A drone stands on two round skids, and each needs a soft foot near the front and another near the rear.
- The skid is a smooth tube, 18 mm outside, open to the end so that a foot can be pushed on.
- The metal fitting that joins leg and skid reaches 10.8 mm below the skid's axis. It must stay clear of hard ground while the drone is parked.
- There is about 200 mm of free skid on each side of that fitting.
- The more heavily loaded foot takes 78 N in a hard landing.
- It must stay in place on grass and gravel with no screws or glue, and a crew should be able to change it by hand.
- Light weight is wanted.

1,200 a year are needed.

Soft, light and held without fasteners points to a foam sleeve that grips by its own stretch. The bore is 17 mm on an 18 mm skid, so it is stretched by about 6 percent and can still be pushed on by hand.

The outside is 30 mm. That puts the ground 15 mm from the skid's axis and leaves 4.2 mm under the metal fitting before the foam gives. A length of 105 mm spreads the landing load: over the skid's own width, 78 / (18 x 105) = 0.04 MPa.

It is moulded in one piece round a mandrel, which forms the bore. The tool is small and simple enough for 1,200 a year. The outer edges are rounded by 1.2 mm, and five shallow grooves run round the outside at a 17.5 mm pitch. How far the foam sinks on gravel is to be tested.

The part in FreeCAD (millimetres):

```python
"""Skid sleeve."""

import FreeCAD as App
import Part
from FreeCAD import Vector

SLEEVE_D, SLEEVE_L, SLEEVE_BORE = 30, 105, 17
GROOVES, GROOVE_W, GROOVE_DEPTH = 5, 3, 1.2

base = Vector(0, 0, -SLEEVE_L / 2)
sleeve = Part.makeCylinder(SLEEVE_D / 2, SLEEVE_L, base)
rims = [e for e in sleeve.Edges if isinstance(e.Curve, Part.Circle)]
sleeve = sleeve.makeFillet(GROOVE_DEPTH, rims)
sleeve = sleeve.cut(Part.makeCylinder(SLEEVE_BORE / 2, SLEEVE_L, base))

pitch = SLEEVE_L / (GROOVES + 1)
for i in range(GROOVES):
    z = (i - (GROOVES - 1) / 2) * pitch
    ring = Part.makeTorus(SLEEVE_D / 2 + GROOVE_W / 2 - GROOVE_DEPTH, GROOVE_W / 2, Vector(0, 0, z))
    sleeve = sleeve.cut(ring)

result = sleeve
Part.show(result)
```
